This deck hangs inside a quadcopter's underside and carries its computer, with the sensors and payload on a further deck below. Taking the craft's centre as datum and the nose toward −y, it hangs from four M3 posts 23 mm out on the x and y axes; the computer hangs under it from M2.5 posts at x = ±24.5 mm, y = −26 and +32 mm; and four M3 posts at x = ±32.5, y = ±32 mm lead down to the sensor deck. The load below is about 3 N, the computer's front end at y = −29.5 mm holds a memory card that pupils must pinch between finger and thumb, the deck must stay within 60 mm of the centre to clear the LED hoop around it, and 2,000 are needed a year.

Twelve screw points and a light load call for a flat plate with little in the middle. I rout it from 2 mm polycarbonate, which takes hard landings without cracking.

The outline is 74 × 73 mm, just enough to put 4.5 mm of sheet outside the centres of the corner posts. The sides draw in to 58 mm, where only the hanging posts need support.

A 32 mm square window lightens the centre and leaves 5.4 mm between its edge and the hanging holes. At the nose, a notch 20 mm wide runs in to 28 mm from the centre. That uncovers the computer's front end, so fingers can reach the card from above and below. The notch leaves 3.4 mm of sheet beside the front hanging hole.

CAD program (CadQuery, mm):

```python
"""Computer deck."""

from math import cos, radians, sin
import cadquery as cq

PLATE = 2
M3_HOLE = 3.2
M25_HOLE = 2.7
HANG_R = 23
LOWER_X = 32.5
LOWER_Y = 32
LOWER_EAR = 4.5
CARD_NOTCH = (20, 28)  # width, and distance from the centre: room to pinch the computer's card
PI_HOLES = (58, 49)
PI_EDGE = 3.5
PI_FRONT = -29.5


def polar(r, angle):
    return r * cos(radians(angle)), r * sin(radians(angle))


def four(x, y):
    return [(x, y), (-x, y), (-x, -y), (x, -y)]


def outline(corners):
    """A plate from corners (x, y, radius)."""
    plate = cq.Workplane("XY").polyline([c[:2] for c in corners]).close().extrude(PLATE)
    for x, y, radius in corners:
        if radius:
            plate = plate.edges(cq.selectors.NearestToPointSelector((x, y, PLATE / 2))).fillet(radius)
    return plate


def both_sides(half):
    """Corners on the +x side, completed by their mirror images."""
    return half + [(-x, y, r) for x, y, r in reversed(half) if x]


PI_POSTS = [(side * PI_HOLES[1] / 2, PI_FRONT + PI_EDGE + along) for side in (-1, 1) for along in (0, PI_HOLES[0])]
HANG_XY = [polar(HANG_R, a) for a in range(0, 360, 90)]

x, y = LOWER_X + LOWER_EAR, LOWER_Y + LOWER_EAR
side = [(x, y, 4), (x, y - 10, 4), (x - 8, y - 20, 8)]
notch = [(CARD_NOTCH[0] / 2, -y, 2), (CARD_NOTCH[0] / 2, -CARD_NOTCH[1], 3)]
lightening = cq.Workplane("XY").box(32, 32, PLATE, centered=(True, True, False)).edges("|Z").fillet(6)

deck = (
    outline(both_sides(side + [(x, -y, r) for x, y, r in reversed(side)] + notch))
    .faces(">Z")
    .workplane(origin=(0, 0, 0))
    .pushPoints(four(LOWER_X, LOWER_Y) + HANG_XY)
    .hole(M3_HOLE)
    .faces(">Z")
    .workplane(origin=(0, 0, 0))
    .pushPoints(PI_POSTS)
    .hole(M25_HOLE)
    .cut(lightening)
)

result = deck
```
